Behind the rear bearing of a motor spindle, a wave spring pushes the outer ring forward while the ring slides by up to 0.2 mm as the shaft warms. The spring touches at only a few crests. A part between the two must spread its force and make up for the tolerances of the stack.

- Bearing outer ring: 42 mm across, its face reaching inward to about 35 mm. It slides in a seat of 42.008 mm.
- Spring: 35 x 41 mm, 100 N at a height of 3 mm.
- From the ring's face to the lid that backs the spring: nominally 5 mm.
- A locknut 32 mm across turns inside at 25,000 rpm.
- 200 a year, each adjusted at assembly.

The stack leaves 5 mm, and the spring wants 3 mm for its 100 N, so the finished washer is nominally 2 mm thick. Grinding one face at assembly sets the spring's height, and with it the force. But grinding only takes metal off, and a 2 mm blank would have none to spare: where the stack leaves 5.5 mm, the spring would stand 3.5 mm tall and push with less than 100 N. So the blank is 2.5 mm thick, which serves a stack of up to 5.5 mm; at the nominal 5 mm, 0.5 mm is ground off.

A plain flat ring suits that best: it lies on a magnetic chuck and comes out parallel. It is turned from 42CrMo4, which the spring's crests do not dent easily.

The outside is 41.8 mm. With 0.1 mm of play all round it follows the bearing along the seat without jamming, and it carries the spring's full outer edge. The bore is 36 mm, so the washer presses only on the outer ring and stays 2 mm clear of the turning locknut. The spring overhangs it by 0.5 mm at the inner edge, which leaves 2.5 mm of its 3 mm width supported.

The model, in OpenSCAD:

```openscad
// Thrust washer.

$fn = 96;

washer_t = 2.5;  // the blank; ground to suit, nominally to 2: it sets the height of the spring
washer_id = 36;
washer_od = 41.8;

eps = 0.01;

module ring(inner, outer, length) {
    difference() {
        cylinder(d = outer, h = length);
        translate([0, 0, -eps])
            cylinder(d = inner, h = length + 2 * eps);
    }
}

ring(washer_id, washer_od, washer_t);
```
